A robot joint is locked by a pin that springs up into a toothed disc on the motor shaft. The gear between motor and joint is 121:1, and the joint may drop by no more than 0.6° before it is caught. Design the disc.

- Shaft: Ø20. The disc turns on it only by slipping between two friction washers of Ø34, pressed together with 250 N. It slips at 2.4 N m at most.
- Pin: Ø7.9, parallel to the shaft, 27 mm from its axis. It strikes at up to 3,000 rpm.
- A rod of Ø2.5 stands on the pin's axis above it, and the disc must always pass it.
- Height, from the top of the lowered pin: the lower washer's face is at 0.8 mm, and a fixed part begins at 3.8 mm.
- The disc runs dry.
- 3,000 a year.

The allowed drop sets the number of points. Six give 60° of motor between catches, or 60 / 121 = 0.5° at the joint. Five would give 0.6° and no margin, and more points would leave the pin less time to rise between them.

The radius has narrow limits. The pin's inner edge is 23 mm from the axis and the rod's is 25.75 mm. At 25 mm the points overlap the pin by 2 mm and pass the rod by 0.75 mm.

The thickness of 2 mm leaves 1 mm under the fixed part. The points taper from about 7.5 mm at the root to 4 mm at the tip. At 2.4 N m the pin pushes with 100 N, and the root sees about 37 MPa; blows are worse, so the root corners have R1. I use 420 stainless, laser cut and hardened, so that neither points nor friction faces wear quickly. The Ø20.24 bore turns freely on the shaft.

The part in build123d (millimetres):

```python
"""Large brake star. Six tapered points for the pin. Z counts up from the lower washer's face, 0.8 above the lowered pin"""

import math
from build123d import *

SHOULDER_OFFSET = 140.5
BREAK = 0.3  # broken edge
HUB_COLLAR = 3.6
RING_COLLAR = 3
BOARD = 1.6
LAND = 2  # a keyhole flange stands so far out of its recess: the sliding ring and the band's lip run on its rim
STAR_POINTS, STAR, BRAKE_GAP, STAR_ROOM = 6, 2, 0.8, 1  # the star's gap over pin and sleeve, and to solenoid and guard
SLEEVE_LIP = 0.7
SLEEVE_FLOOR = 1
GUARD_WALL = 1
SEAL_ROOM = 2


class Module:
    """Sizes of a joint module. Z is its axis, from the output to the cap; X is the axis of its branch."""

    def __init__(self, **sizes):
        self.__dict__.update(sizes)
        self.plate = self.recess + LAND
        self.face = self.rim - self.recess
        self.front = self.face - self.offset
        self.brim = self.front + self.recess
        self.lip = self.front + self.plate
        self.mouth = self.lip + self.spanner_gap
        self.end = self.mouth + self.ring_seat
        self.spline_z = self.front + self.web
        self.inner_z = self.spline_z + self.spline_h
        self.outer_z = self.inner_z + 0.5
        self.hat_z = self.outer_z + self.outer_h
        self.carrier_z = self.hat_z + self.hat_h
        self.shoulder = self.carrier_z + self.carrier_h
        self.wave_z = self.spline_z + 0.5
        self.seal_z = self.carrier_z - self.boss_h
        self.bearing_z = self.seal_z + self.seal[2] + SEAL_ROOM
        self.core_end = self.core_z + self.core_h
        self.rear_z = self.seat - self.shield_spigot
        self.deck = self.seat + self.shield_h
        self.star_z = self.deck + SLEEVE_LIP + BRAKE_GAP
        self.spring_z = self.star_z + STAR + self.lining[1]
        self.clip_z = self.spring_z + self.spring[2]
        self.tail_z = self.clip_z + 2 * self.clip[2] + 0.1
        self.encoder_z = self.tail_z + HUB_COLLAR
        self.absolute_z = self.encoder_z + self.steady[2] + 0.5
        self.tube_end = self.absolute_z + self.encoder_h + RING_COLLAR
        self.post_top = self.board_z + BOARD + self.cap_post
        self.pin_r = self.star_r + self.pin / 4
        self.pin_floor = self.rear_z + SLEEVE_FLOOR
        self.pin_top = self.star_z - BRAKE_GAP
        self.solenoid_z = self.star_z + STAR + STAR_ROOM
        self.guard_r = self.star_r + STAR_ROOM + GUARD_WALL


LARGE = Module(
    name="Large", offset=SHOULDER_OFFSET, r=60, neck_r=59, branch_r=58, rim=66, blend=6, slant=13, slant_z=49, top=84, cap_corner=5,
    swoosh=[(-62, 11), (-48, 14), (-22, 32), (4, 40), (34, 29), (62, 8)],  # the styling step, as heights above the neighbour's rim
    recess=5, flange_r=56, face_circle=100, face_screw=4, face_screw_length=16, keyhole=8.5, twist=9,
    spanner_gap=5, ring_seat=2, ring_r=56.8, ring_wall=1.1, band_wall=1.6, stretch=0.8, hub_r=45, web=8.5,
    gear=25, ratio=121, rated=130, peak=207, speed=150,
    gear_r=55, spline_r=42.5, cup_r=31, race_r=45, spline_h=10, outer_h=19.5, hat_h=3.5, hat_r=42.5, o_ring=(88, 1.5), spline_ring=(65, 1.5),
    gear_screw=4, gear_circle=102, gear_screws=12, gear_screw_length=35,
    output_circle=77, output_screws=16, output_screw_length=20,
    wave_screw=3, wave_circle=29, wave_screw_length=12, collar_r=19, shaft_bore=16,
    carrier_h=4, boss_r=25, boss_h=11, seal=(30, 40, 5), front_bearing=(25, 37, 7), rear_bearing=(20, 32, 7), bearings=(6805, 6804, 6702),
    stator_r=44, gap_r=27, core_z=-23.5, core_h=32, winding=8, rotor_bore=24, lead=(35.5, 180), lead_hole=10,
    seat=24, pilot_r=42.5, room_r=55, shield_spigot=5, shield_h=7, shield_circle=99, shield_angles=[68, 160, 200, 292], shield_screw_length=10,
    star_r=25, star_root=17, star_point=(8, 4), lining=(34, 1), flats=18.4, spring=(20.4, 26, 2), spacer_r=14, clip=(19, 25, 1.2),
    solenoid=(16, 19, 22), plunger=(2.5, 6), pin=8, pin_bore=5.5, sleeve=11, pin_spring=(0.4, 5, 10, 21), brake_angle=105,
    encoder_r=18, encoder_h=4, tail=18, reader_r=33, reader_angle=255, reader_screw_length=25,
    tube=(13, 15), tube_seal=(15, 21, 3), steady=(15, 21, 4), disc_r=18, hub_boss_r=10, hub_circle=28,
    board_z=61, board_r=53, board_hole=9, bundle=5.1, flat=44, post_circle=96, post_angles=[45, 135, 225, 315], cap_post=16,
    window=(22, 38), pocket_rings=[(16, 38), (41, 53)], pocket_depth=30, cap_wall=3,
    sockets={"J1": (22, 10), "J2": (0, -39), "J3": (29, -10), "J4": (0, 20), "J5": (-42.5, -11.5), "J6": (14, 31), "J7": (13, -33), "J8": (25, -23)},
    shaft_tails=(38, 33), branch_tails=(45, 55),  # of the supply pair and the bus pair
)
j = LARGE

root, tip = (width / 2 for width in j.star_point)
with BuildPart() as part:
    with BuildSketch() as star:
        with PolarLocations(0, STAR_POINTS, start_angle=j.brake_angle + 180 / STAR_POINTS):
            Polygon((j.star_root - 1, -root), (j.star_r, -tip), (j.star_r + 1, 0), (j.star_r, tip), (j.star_root - 1, root), align=None)
        Circle(j.star_r, mode=Mode.INTERSECT)
        Circle(j.star_root)
        fillet([v for v in star.vertices() if abs(v.Y) > 0.01 and math.hypot(v.X, v.Y) < j.star_root + 1], 1)
        fillet([v for v in star.vertices() if math.hypot(v.X, v.Y) > j.star_r - 0.1], BREAK)
        Circle(j.rear_bearing[0] / 2 + 0.12, mode=Mode.SUBTRACT)
    extrude(amount=STAR)

result = part.part
```
